This rocking arm joins the robot's right drive wheel to the castor behind it. Measure x outward and y rearward from the robot's middle, z from the floor.

- Pivot tube: 32 mm diameter, axis at y 95, z 76, from x 98.5 to 186.5.
- Drive axle: y 37, z 62.5. The gearbox's outer face is at x 166; a bearing housing with a 44 mm spigot sits outside the arm. Four M6 on a 62 mm circle, at 45°, join them.
- Castor: M12 stem at x 203, y 305, top face at z 157.
- Two 30 mm rubber buffers end at z 137, at x 197, y −52 and 165. The rear one touches at rest, the front one after the wheel rises 6°.
- The chassis floor, at z 157, is open behind y 202.

The wheel's 355 N acts at x 222.5; the castor carries 70 N. Sills 20 mm high pass below. Dry indoor use, 100 a year.

All the interfaces hang off one upright plane at x 166, so the arm can be one plate with ears, without a welded box. I use 6 mm S355, laser-cut, with three ears bent outward: the castor's seat and a pad for each buffer.

The wheel stands 53.5 mm outside the plate's middle, so 355 N twists it with 19 N m. Between axle and pivot the plate is about 85 mm deep: 3 x 19,000/(85 x 36) gives 19 MPa, which leaves plenty for knocks.

The front pad is bent 6° off level, so that it meets its buffer flat when the wheel is fully up. The rear pad is level, because it touches at rest. Behind y 202 the plate climbs through the floor's opening to put the castor's seat at z 157. The lower edge stays at z 22.5, just over a 20 mm sill. The pivot tube is welded into a 32.2 mm hole, and the arm is then powder-coated. The tube's bore and ends, the 44.2 mm spigot hole and the plate's faces under the gearbox and the housing are masked: 0.1 mm of powder on the hole's wall would take all of the spigot's 0.2 mm play.

CAD program (OpenSCAD, mm):

```openscad
// Right bogie arm. The origin is on the floor under the robot's middle; x runs to the robot's left, so this arm lies at negative x.

$fn = 180;
eps = 0.1;

FLOOR_Z = 157;
WHEEL_D = 125;
AXLE_Y = 37;
AXLE_Z = WHEEL_D / 2;
CASTOR_X = 203;
CASTOR_Y = 305;
PIVOT_Y = 95;
PIVOT_Z = 76;
BOGIE_UP = 6;
ARM_X = 166;
ARM_T = 6;
ARM_BEND_R = 8;
ARM_SEAT_Y = [212, 330];
BUFFER_H = 20;
BUFFER_X = 197;
BUFFER_PAD = 34;
BUFFER_Y = [PIVOT_Y - 147, PIVOT_Y + 70];  // the front buffer stops the rising wheel; the rear one touches the arm at rest, and springs the body's backward pitch
// the arm's upper front corner
ARM_NOSE_Y = BUFFER_Y[0] - 28;
ARM_NOSE_Z = 102;
ARM_NOSE_R = 4;
BOSS_D = 32;
HOUSING_PCD = 62;
SPIGOT_D = 44;

// The points of the arc that rounds corner p between its neighbours a and b.
function rounded(a, p, b, r) =
    let (
        u = (a - p) / norm(a - p),
        v = (b - p) / norm(b - p),
        half = acos(u * v) / 2,
        centre = p + (u + v) / norm(u + v) * r / sin(half),
        start = p + u * r / tan(half) - centre,
        from = atan2(start[1], start[0]),
        sweep = (cross(u, v) < 0 ? 1 : -1) * (180 - 2 * half),
        steps = max(2, ceil(abs(sweep) * $fn / 360))
    )
    [for (i = [0:steps]) centre + r * [cos(from + sweep * i / steps), sin(from + sweep * i / steps)]];

function xy(p) = [p[0], p[1]];

// A polygon; a third number rounds that corner.
module outline(points) {
    n = len(points);
    polygon([
        for (i = [0:n - 1])
            let (p = points[i])
            each len(p) > 2
                ? rounded(xy(points[(i + n - 1) % n]), xy(p), xy(points[(i + 1) % n]), p[2])
                : [p]
    ]);
}

// An ear on the arm's top edge, bent out as far as x = tip. It lies level about y, at the height top, once the drive wheel has risen by swing.
module arm_flange(y, top, width, tip, corner, swing = 0) {
    bend = ARM_T + ARM_BEND_R;
    root = -bend - 12;
    translate([0, PIVOT_Y, PIVOT_Z])
        rotate([swing, 0, 0])
            translate([0, y - PIVOT_Y, top - PIVOT_Z])
                intersection() {
                    // the bent sheet, from the side
                    rotate([90, 0, 0])
                        linear_extrude(width + 2, center = true)
                            outline([
                                [ARM_X, root],
                                [ARM_X + ARM_T, root],
                                [ARM_X + ARM_T, -ARM_T, ARM_BEND_R],
                                [tip + 1, -ARM_T],
                                [tip + 1, 0],
                                [ARM_X, 0, bend]
                            ]);
                    // its width and its rounded free corners, from above
                    translate([0, 0, root - 1])
                        linear_extrude(2 - root)
                            outline([
                                [ARM_X - 1, -width / 2],
                                [tip, -width / 2, corner],
                                [tip, width / 2, corner],
                                [ARM_X - 1, width / 2]
                            ]);
                }
}

module web() {
    front = ARM_SEAT_Y[0];
    back = ARM_SEAT_Y[1];
    nose = ARM_NOSE_Y;
    low = AXLE_Z - 40;
    near = BUFFER_Y[1] - BUFFER_PAD / 2 - ARM_T;
    far = BUFFER_Y[1] + BUFFER_PAD / 2 + ARM_T;

    translate([ARM_X, 0, 0])
        rotate([90, 0, 90])
            linear_extrude(ARM_T)
                difference() {
                    outline([
                        [nose, ARM_NOSE_Z, ARM_NOSE_R],
                        [nose, 78, 10],
                        [AXLE_Y - 20, low, 30],
                        [PIVOT_Y + 10, low, 12],
                        [PIVOT_Y + 10, 48, 6],
                        [198, 72, 30],
                        [222, 108, 60],
                        [258, 134, 40],
                        [back, 134, 3],
                        [back, 146],
                        [front, 146],
                        [far, 120, 6],
                        [near, 120, 4],
                        [PIVOT_Y - 20, 108, 30],
                        [AXLE_Y - 20, ARM_NOSE_Z, 30]
                    ]);
                    translate([PIVOT_Y, PIVOT_Z])
                        circle(d = BOSS_D + 0.2);
                    translate([AXLE_Y, AXLE_Z]) {
                        circle(d = SPIGOT_D + 0.2);
                        for (k = [0:3])
                            rotate(45 + 90 * k)
                                translate([HOUSING_PCD / 2, 0])
                                    circle(d = 6.6);
                    }
                }
}

module left_bogie_arm() {
    front = ARM_SEAT_Y[0];
    back = ARM_SEAT_Y[1];
    difference() {
        union() {
            web();
            arm_flange((front + back) / 2, FLOOR_Z + ARM_T, back - front, CASTOR_X + 21, 16);
            for (i = [0, 1])
                arm_flange(BUFFER_Y[i], FLOOR_Z - BUFFER_H, BUFFER_PAD, BUFFER_X + BUFFER_PAD / 2, 8, [BOGIE_UP, 0][i]);
        }
        translate([CASTOR_X, CASTOR_Y, FLOOR_Z - eps])
            cylinder(d = 12.5, h = ARM_T + 2 * eps);
    }
}

mirror([1, 0, 0])
    left_bogie_arm();
```
